Needed: the moving rear part of an aeroplane's right tail fin, which steers in pitch and yaw. The datum is the inner end of the hinge line, in the fin's lower skin.
- The fin is nearly 8 mm thick at the hinge, and its outline ends 32 to 34 mm behind it. The fin's tip is about 180 mm out along the hinge.
- The hinge is a tape 14 mm wide, centred on the line.
- The fin's own face leans 5 degrees forward from a line 0.45 mm ahead of the hinge.
- It swings 20 degrees each way.
- A moulded end fitting, turned by the servo, fills the first 9 mm. Its socket is 4.5 mm deep, with 1.1 mm walls, and reaches 16.8 mm behind the hinge.
- It should be light, because it sits far behind the balance point.
- 3,000 a year.

Weight at the tail must be balanced by weight in the nose, so this is moulded foam, left solid because it is less than 8 mm thick.

The hinge lies in the lower skin, so swinging up closes the groove above it. The fin's face gives 5 degrees; I lean the front face of this part back by 17. Together they make 22 degrees, 2 more than the throw, and a 0.4 mm setback keeps the lower edges apart. Swinging down only opens the groove.

Outside, it simply continues the fin's section to a trailing edge 3 mm thick, which foam can fill. A shallow land on the underside takes the tape.

At the inner end the foam steps down to a tenon 4.5 mm long, which goes into the fitting with 0.1 mm for glue. The servo's torque thus enters through the tenon's whole outline, not through a horn screwed to soft foam.

CAD program (build123d, mm):

```python
"""Right ruddervator."""

import math
from functools import cache
from build123d import *

GLUE = 0.1  # bond line
DRAFT = 1  # degrees on injection mouldings
FAR = 150  # how far a cut runs on past the piece
THIN_EDGE = 3
RUDDER_ORIGIN = (30, -727.5, -3.2)
RUDDER_SWEEP = 9.3
HINGE_GAP = 0.4
HINGE_LEANS = (5, 17)  # of the fixed and the moving face of the hinge's groove
TAPE_W, TAPE_T = 14, 0.05
FITTING_W, FITTING_WALL, TENON_L = 9, 1.1, 4.5
RUDDER_PROFILE = [(-2.6, 7.2), (-18, 6.1), (-33.8, 4.7), (-33.8, 1.7), (-8, 0.1)]
DIHEDRAL = 32
FIN_ROWS = [(12, 624, 759, 5.5, 5, 0, 0), (178, 709, 784, 3.6, 3.6, 0, 0)]
FIN_TIP_ROWS = [FIN_ROWS[1], (188, 714, 785, 3.5, 3.6, 0, 0), (197, 721, 787, 3.4, 3.5, 0, 0), (204, 732, 788, 3.1, 3.2, 0, 0), (208, 746, 788, 2.5, 2.6, 0, 0), (210, 762, 784, 1.4, 1.4, 0, 0)]
CUT, COMMON = Mode.SUBTRACT, Mode.INTERSECT


def about(middle, size):
    return middle - size / 2, middle + size / 2


def slope(degrees):
    return math.tan(math.radians(degrees))


def pad(xs, ys, zs, radius=0.0, draft=0.0, mode=Mode.ADD, on=Plane.XY):
    """A block that spans xs and ys at the first of zs, and narrows by its draft toward the second."""
    ends = []
    for z, less in zip(zs, (0, abs(zs[1] - zs[0]) * slope(draft))):
        size = abs(xs[1] - xs[0]) - 2 * less, abs(ys[1] - ys[0]) - 2 * less
        with BuildSketch(on.offset(z)) as outline:
            with Locations((sum(xs) / 2, sum(ys) / 2)):
                RectangleRounded(*size, radius - less) if radius else Rectangle(*size)
        ends.append(outline.sketch.face())
    if draft:
        loft(ends, ruled=True, mode=mode)
    else:
        extrude(ends[0], amount=zs[1] - zs[0], dir=on.z_dir, mode=mode)


def prism(points, zs, radius=0.0, mode=Mode.ADD, on=Plane.XY):
    """A polygon drawn out between zs."""
    with BuildSketch(on.offset(zs[0])) as outline:
        Polygon(*points, align=None)
        if radius:
            fillet(outline.vertices(), radius)
    extrude(outline.sketch, amount=zs[1] - zs[0], dir=on.z_dir, mode=mode)


def spaced(rows, count):
    """Rows at even steps, on curves that pass through the given ones without overshoot."""
    steps = [math.hypot(b[0] - a[0], max(abs(v - u) for u, v in zip(a[1:], b[1:]))) for a, b in zip(rows, rows[1:])]
    rates = [[(v - u) / h for u, v in zip(a, b)] for a, b, h in zip(rows, rows[1:], steps)]
    slopes = [rates[0], *([2 * p * q / (p + q) if p * q > 0 else 0 for p, q in zip(a, b)] for a, b in zip(rates, rates[1:])), rates[-1]]
    out = []
    for i in range(count):
        s, k = i * sum(steps) / (count - 1), 0
        while k < len(steps) - 1 and s > steps[k]:
            s, k = s - steps[k], k + 1
        t, h = s / steps[k], steps[k]
        out.append(tuple((1 + 2 * t) * (1 - t) ** 2 * a + t * (1 - t) ** 2 * h * p + t * t * (3 - 2 * t) * b + t * t * (t - 1) * h * q
                         for a, b, p, q in zip(rows[k], rows[k + 1], slopes[k], slopes[k + 1])))
    return out


def swell(u):
    """NACA four-digit thickness at the fraction u of the chord; 1 at its fullest."""
    return (0.2969 * math.sqrt(u) - 0.126 * u - 0.3516 * u**2 + 0.2843 * u**3 - 0.1036 * u**4) / 0.1


def smooth(points):
    return Edge.make_spline([Vector(p) for p in points], parameters=list(range(len(points))))


def foil(x, lead, trail, up, down, lead_rise=0, trail_rise=0, inset=0.0, reach=1.0, edge=THIN_EDGE):
    """A wing section across x, as far back as reach of its chord, and inset from the skin."""
    def point(t):
        u = t * t
        half = (up if t > 0 else down) * swell(u) + u * edge / 2 - inset * math.tanh(4 * abs(t))
        return Vector(x, -lead - u * (trail - lead) - inset * (1 - u) ** 20, lead_rise + u * (trail_rise - lead_rise) + math.copysign(half, t))

    points = [point(math.sqrt(reach) * k / 10) for k in range(-10, 11)]
    return Wire([smooth(points), Edge.make_line(points[-1], points[0])])


@cache
def fin_skin():
    return Solid.make_loft([foil(*row) for row in FIN_ROWS], ruled=True).fuse(Solid.make_loft([foil(*row) for row in spaced(FIN_TIP_ROWS, 20)]))


def fin_frame(side):
    return Rot(0, -side * DIHEDRAL, 0)


def rudder_frame(side):
    return fin_frame(side) * Pos(side * RUDDER_ORIGIN[0], *RUDDER_ORIGIN[1:]) * Rot(0, 0, -side * RUDDER_SWEEP)


def behind_hinge(xs, lean, gap):
    """All that lies behind one face of the hinge's groove; lean and gap are + ahead of the hinge."""
    with BuildPart() as behind:
        prism([(gap, -20), (gap, 0), (gap + 30 * slope(lean), 30), (-80, 30), (-80, -20)], xs, on=Plane.YZ)
    return behind.part


def tape_land(xs):
    with BuildPart() as land:
        pad(xs, about(0, TAPE_W + 1), (TAPE_T / 2, -5))
    return land.part


def profile_face(profile, x, inset=0.0):
    """A fitting's outline across the hinge, at x."""
    with BuildSketch(Plane.YZ.offset(x)) as outline:
        Polygon((-HINGE_GAP, TAPE_T / 2), *profile, align=None)
        if inset:
            offset(amount=-inset, kind=Kind.INTERSECTION)
    return outline.sketch.face()


def tenon(profile, less):
    """The end of the foam that goes into the fitting."""
    end = profile[2][0] + 17
    with BuildPart() as plug:
        loft([profile_face(profile, FITTING_W + 0.5, FITTING_WALL + less), profile_face(profile, FITTING_W - TENON_L + less, FITTING_WALL + less + 0.1)], ruled=True)
        pad((end + less, 5), (-5, 20), (FITTING_W + 1, 0), draft=DRAFT, mode=COMMON, on=Plane.YZ)
    return plug.part


def surface(skin, end, profile):
    """The part of a skin behind the hinge, from the fitting to end."""
    with BuildPart() as flap:
        add(skin)
        add(behind_hinge((FITTING_W + GLUE, end), -HINGE_LEANS[1], -HINGE_GAP), mode=COMMON)
        add(tape_land((0, end + 1)), mode=CUT)
        add(tenon(profile, GLUE))
    return flap.part


@cache
def make_right_ruddervator():
    return surface(rudder_frame(1).inverse() * fin_frame(1) * fin_skin(), 2 * FAR, RUDDER_PROFILE)


result = make_right_ruddervator()
```
